400 a year, for a robot's two biggest joints. The piece lies between a reducer's turning ring and the cast link that it drives, 14 mm apart. Datum is the link's face, z toward the reducer.

The link is hollow, and its Ø180 bore goes right through the end wall, at least 30 mm. The reducer has a Ø180 recess, 3.3 mm deep. Twelve M10 on Ø203 from 15° pass from the reducer into the link, tightened to 42 N m, with an 8 mm dowel at 0°. Peak torque is 2200 N m.

On the axis it holds a thin cable tube, turned to Ø45.94 for 17 mm from z = 0, bonded in, which must turn with the link. On the link's side a harness clip needs two M4 at (30.2, 3.5) and (30.2, 15.5). A rubber seal is stretched round the piece, Ø224 inside. The fixed housing's bore round it is Ø226.

Torque passes by friction on both faces. Each screw clamps with about 42 / (0.2 × 0.01) = 21 kN, so twelve carry 12 × 21 kN × 0.15 × 0.1015 m = 3.8 kN m against the 2200 N m peak. The piece only has to be flat, stiff and concentric: 6061-T6, turned from solid bar in two chuckings and anodised.

It is a disc of Ø224 × 14. That fits the seal and leaves 1 mm to the fixed housing all round. A spigot of Ø179.86 enters the casting with 0.14 mm of play; the pilot on the reducer's side has only 0.04, since that joint sets how true the tube runs.

The middle stays closed except for the Ø46 tube seat. With the 3 mm pilot the web there is 17 mm thick, the whole length of the bond. It also gives the clip's M4 threads solid metal. On the link's side the spigot is a 5 mm ring, so the clip stands in the open.

The model, in build123d:

```python
"""Large output flange."""

import math
from dataclasses import dataclass
from build123d import *

MODULE_SIZES = {
    "d": (240, 190, 130),
    "wall": (9, 7, 6),
    "skirt_d": (226, 180, 122),
    "spigot_d": (180, 140, 70),
    "flange_d": (224, 174, 116),
    "flange_t": (14, 10, 7),
    # reducer
    "ratio": (125, -160, -100),
    "ring_d": (220, 170, 110),
    "ring_t": (30, 32, 22),
    "ring_pcd": (203, 158, 102),
    "ring_m": (10, 6, 4),
    "ring_screw": (65, 55, 40),
    "dowel_d": (8, 6, 4),
    "gear_l": (78, 56, 40),
    "roller": (9, 6, 3.5),
    "cam_d": (104, 100, 62),
    "hub_d": (150, 134, 86),
    "hub_pcd": (126, 112, 73),
    "hub_m": (10, 6, 4),
    "hub_screw": (40, 35, 25),
    "hub_washer": (18, 11, 0),
    "gear_bore": (52, 46, 29),
    "input_d": (70, 64, 42),
    "input_pcd": (61, 55, 35.5),
    "input_m": (4, 4, 3),
    "input_screw": (45, 30, 20),
    "o_ring_d": (108, 96, 65),
    "o_ring_cord": (2, 2, 1),
    # motor housing and shaft
    "seat_t": (24, 18, 13),
    "case_d": (172, 146, 94.4),
    "case_m": (5, 4, 2.5),
    "case_screw": (25, 25, 20),
    "end_room": (16.5, 12.5, 10.5),
    "access_d": (16.5, 10.5, 7.2),
    "seal_d": (100, 90, 62),
    "journal": (80, 70, 50),
    "bearing_d": (100, 90, 65),
    "bearing_w": (10, 10, 7),
    "spring_t": (0.8, 0.8, 0.6),
    "waves": (8, 8, 6),
    "shaft_bore": (70, 63, 42),
    "key_w": (4, 3, 3),
    "key_depth": (2.5, 1.8, 1.8),
    # motor and brake
    "stator_d": (150, 130, 85),
    "stack": (50, 25, 23),
    "winding": (7.5, 6.5, 5.5),
    "rim": (3, 2.8, 2.2),
    "air_d": (106, 94, 66),
    "rotor_bore": (84, 74, 53),
    "slots": (24, 24, 18),
    "poles": (20, 20, 16),
    "brake_d": (150, 125, 84),
    "brake_l": (32, 26, 22),
    "brake_pcd": (134, 110, 74),
    "brake_m": (5, 4, 3),
    "brake_screw": (40, 40, 30),
    # cable tube, pillars and housing screws
    "tube_d": (47.625, 44.45, 25.4),
    "tube_seat": (46, 43, 24),
    "pillar_pcd": (110, 110, 74),
    "pillar_m": (4, 4, 3),
    "bulkhead_t": (18, 14, 9),
    "shell_pcd": (200, 162, 106),
    "shell_m": (10, 6, 5),
    "shell_screw": (40, 30, 20),
    "shell_washer": (20, 12, 9),
    "relief": (6, 6, 26),  # how high the wall is machined over the bulkhead; in the wrist, all the way that a screw must come down on its axis
    "shell_angles": ((30, 60, 120, 150, 210, 240, 300, 330),) * 2 + ((30, 90, 150, 210, 270, 330),),
    "shell_dowel_angle": (0, 90, 60),
    "lid_m": (5, 4, 3),
    "lid_screw": (16, 12, 12),
    "lid_inset": (13, 12, 11),
    # wires
    "power_wire": (7, 7, 3.4),  # 16 and 2.5 mm2
    "tube_wire": (7, 3.4, 3.4),
    "phase_wire": (4.5, 3, 2),
    "lane": (7, 6, 3.6),
    "riser": (98, 83, 52),
    "notch_w": (18, 13, 10),  # for the motor's leads, in the brake plate
    "notch_r": (70, 60, 41),
    "lead_r": (79, 66.5, 44.5),
    "loop_r": (100, 80, 72),  # the harness's slack loop
    "loop_angle": (155, 162, 155),  # of its rising leg, clear of the motor's leads
    "loop_top": (329.5, 247, 205),
    "loop_low": (227, 164, 78),
    # earth screws in the lid's seat, and where the branch's earth wire goes down past the board
    "tube_earth": ((-67, -74), (-62, -54), (-40, -51)),
    "branch_earth": ((26, 96), (79, 25), (-40, 51)),
    "earth_drop": ((95, 28), (51, 64), (48, 25)),
}
SPIGOT_L, HUB_PILOT, INPUT_STUB = 4, 3, 3
PLAY, LINK_PLAY, RING_PLAY = 0.04, 0.14, 0.15  # off a pilot's diameter: within a drive, where it enters a casting, and in the motor's encoder ring
TIGHT = 0.02  # off the holes that hold a dowel or bearing, and on those that slip over a dowel
SETTING = 0.8
LEAD_IN = 0.5
RING_SCREWS = 12
RING_START = 15
LIP_T = 2
SPRING_H = 2
STATOR_BOND = 0.1
PILLAR_L = 15
PLATE_T = 3.04
ENCODER_T = 5
READER_T = 4.6
TUBE_WALL = 2.5
PITCH = {2.5: 0.45, 3: 0.5, 4: 0.7, 5: 0.8, 6: 1, 8: 1.25, 10: 1.5, 12: 1.75}
CLEAR = {2.5: 2.9, 3: 3.4, 4: 4.5, 5: 5.5, 6: 6.6, 8: 9, 10: 11, 12: 13.5}


class Module:
    """The sizes of one joint module, and the levels that follow from them."""

    def __init__(self, name, column):
        self.name = name
        self.__dict__.update({key: row[column] for key, row in MODULE_SIZES.items()})
        self.bulkhead_bore = math.ceil(self.case_d) + 2
        self.case_pcd = (self.case_d + self.stator_d) / 2
        self.stator_bore = self.stator_d + STATOR_BOND
        self.lip_d = self.bearing_d - 5
        self.brake_seat, self.encoder_seat = self.journal - 1, self.journal - 2
        self.tube_bore = self.tube_d - 2 * TUBE_WALL
        self.z_ring = self.flange_t + self.ring_t
        self.z_hub = self.flange_t + self.gear_l
        self.z_front = self.z_hub - HUB_PILOT
        self.z_seat = self.z_front + self.seat_t
        self.z_bulkhead = self.z_seat + self.bulkhead_t
        self.z_lip = self.z_hub + 2 + self.bearing_w
        self.z_wall = self.z_lip + LIP_T + self.bearing_w
        self.z_web = self.z_hub + INPUT_STUB + self.input_screw - 1.5 * self.input_m
        self.z_stack = self.z_wall + self.hub_m + 2 + self.winding
        self.z_case = self.z_stack + self.stack + self.end_room
        self.z_brake_hub = self.z_case + self.bearing_w + 1
        self.z_brake = self.z_case + self.bearing_w + SPRING_H + 4
        self.z_key = self.z_brake + 7
        self.z_back = self.z_brake + self.brake_l
        self.z_plate = self.z_back + PILLAR_L
        self.z_encoder = self.z_plate - READER_T - SETTING - ENCODER_T
        self.z_output_encoder = self.z_plate + PLATE_T + 5
        self.z_tube_end = self.z_output_encoder + ENCODER_T + SETTING
        self.z_board = self.z_plate + PLATE_T + PILLAR_L
        self.reader_r = {"motor": self.journal / 2 + 11, "output": self.tube_seat / 2 + 16}
        self.ring_seats = {"motor": self.encoder_seat - RING_PLAY, "output": self.tube_seat - 1 - PLAY}
        self.encoder_rings = {"motor": (self.encoder_seat, self.journal + 12), "output": (self.tube_seat - 1, self.tube_seat + 22)}


LARGE = Module("Large", 0)
SMALL = Module("Small", 2)


@dataclass(frozen=True, eq=False)
class Clip:
    """A P-clip; z = 0 is the face that it is screwed to, and the bundle runs along y."""

    d: float
    reach: float  # from the bundle's axis to the screw
    m: int = 5
    w: float = 12
    t: float = 0.8
    bend: float = 1.5
    liner: float = 1.5
    liner_run: float = 0  # along the lower leg
    liner_arc: float = 0
    spread: float = 0  # degrees from one power wire to the next

    @property
    def height(self):
        return self.d / 2 + self.liner + self.t

    @property
    def legs(self):
        return 2 * self.t + 0.2


CLIPS = {7: Clip(15, 14.5, liner_run=6.7, liner_arc=293, spread=115), 3.4: Clip(8, 12.5, liner_run=4.7, liner_arc=281, spread=90)}  # by the power wires' diameter
BRACKET_FEET = {"Long": 25.4, "Short": 15.875}  # steel angles of 1 x 5/8 and 5/8 x 5/8 x 1/8 inch
BRACKET_T = 3.175
BRACKET_M = 4
BRACKET_SCREW = 8
BRACKET_PITCH = 12
BRACKET_EDGE = 5
CLIP_X = 5
DOWN = (Align.CENTER, Align.CENTER, Align.MAX)
FLIP = Rot(180, 0, 0)


def polar(r, angle):
    return r * math.cos(math.radians(angle)), r * math.sin(math.radians(angle))


def circle_of(pcd, angles):
    return [polar(pcd / 2, angle) for angle in angles]


def evenly(pcd, count, start=0):
    return circle_of(pcd, [start + k * 360 / count for k in range(count)])


def below(z):
    """A face that looks down; the patterns on it are mirrored in y."""
    return Plane((0, 0, z), x_dir=(1, 0, 0), z_dir=(0, 0, -1))


def broken(corners):
    """An outline of (diameter, z) from corners (diameter, z) and (diameter, z, chamfer)."""
    points = []
    for k, (d, z, *size) in enumerate(corners):
        if not size:
            points.append((d, z))
            continue
        for other in (corners[k - 1], corners[(k + 1) % len(corners)]):
            share = size[0] / math.hypot((other[0] - d) / 2, other[1] - z)
            points.append((d + (other[0] - d) * share, z + (other[1] - z) * share))
    return points


def half_section(corners, radius=0):
    """The sketch to revolve about z."""
    with BuildSketch(Plane.XZ) as section:
        Polygon(*[(d / 2, z) for d, z in broken(corners)], align=None)
        if radius:
            fillet(section.vertices().filter_by(lambda v: v.X > 0), radius)
    return section.sketch


@dataclass
class Holes:
    """A pattern of like holes that go into a face. kind: drill, ream, tap, sink (flat-bottomed) or mark."""

    name: str
    face: Plane
    spots: list
    d: float
    depth: float
    kind: str = "drill"
    through: bool = False
    pitch: float = 0
    sunk: float = 0  # diameter of a 90 degree countersink in the face; its cone runs on 1 above it

    def threads(self):
        ends = [[list(self.face.from_local_coords((x, y, z))) for z in (0, -self.depth)] for x, y in self.spots]
        return [{"male": False, "d": self.d, "pitch": self.pitch or PITCH[self.d], "from": a, "to": b} for a, b in ends if self.kind == "tap"]


def sink(patterns):
    """Cuts the patterns into the part that is being built."""
    for holes in patterns:
        with Locations(*[holes.face * Pos(x, y) for x, y in holes.spots]):
            Cylinder(holes.d / 2, holes.depth, align=DOWN, mode=Mode.SUBTRACT)
            if holes.sunk:
                with Locations((0, 0, 1)):
                    Cone(0, holes.sunk / 2 + 1, holes.sunk / 2 + 1, align=DOWN, mode=Mode.SUBTRACT)


@dataclass
class Anchor:
    """A P-clip on an angle bracket, which holds the harness where it leaves a joint or a link."""

    wire: float  # the power wires' diameter
    bracket: str
    face: Location  # on the harness's axis; clip and bracket stand toward -z, the bracket on the side of +x

    @property
    def clip(self):
        return CLIPS[self.wire]

    @property
    def heel(self):
        """The bracket's frame."""
        return self.face * FLIP * Rot(0, 0, -90) * Pos(self.clip.reach - CLIP_X, self.clip.height)

    @property
    def holes(self):
        return Holes("bracket screws", Plane(self.heel), bracket_screws(self.bracket), BRACKET_M, BRACKET_SCREW - BRACKET_T + 1.5, "tap")


def bracket_screws(bracket):
    return [(side * BRACKET_PITCH / 2, BRACKET_FEET[bracket] - BRACKET_EDGE) for side in (-1, 1)]


def ring_screws(j):
    return evenly(j.ring_pcd, RING_SCREWS, RING_START)


def output_flange_outline(j):
    spigot, pilot, hollow, top = j.spigot_d - LINK_PLAY, j.spigot_d - PLAY, j.spigot_d - 10, j.flange_t + HUB_PILOT
    return [(hollow, -SPIGOT_L), (spigot, -SPIGOT_L, LEAD_IN), (spigot, 0), (j.flange_d, 0, LEAD_IN), (j.flange_d, j.flange_t, LEAD_IN), (pilot, j.flange_t),
            (pilot, top, LEAD_IN), (j.tube_seat, top, 0.3), (j.tube_seat, 0, LEAD_IN), (hollow, 0)]


def output_anchor(j):
    """Takes the harness's twist into the output flange."""
    return Anchor(j.tube_wire, "Short" if j is SMALL else "Long", Location())


def output_flange_holes(j):
    face = below(0)
    return [Holes("ring screws", face, ring_screws(j), CLEAR[j.ring_m], j.flange_t, through=True),
            Holes("ring dowel", face, [(j.ring_pcd / 2, 0)], j.dowel_d + TIGHT, j.flange_t, "ream", True), output_anchor(j).holes]


j = LARGE
outline = output_flange_outline(j)
holes = output_flange_holes(j)

with BuildPart() as piece:
    revolve(half_section(outline), Axis.Z)
    sink(holes)

result = piece.part
```
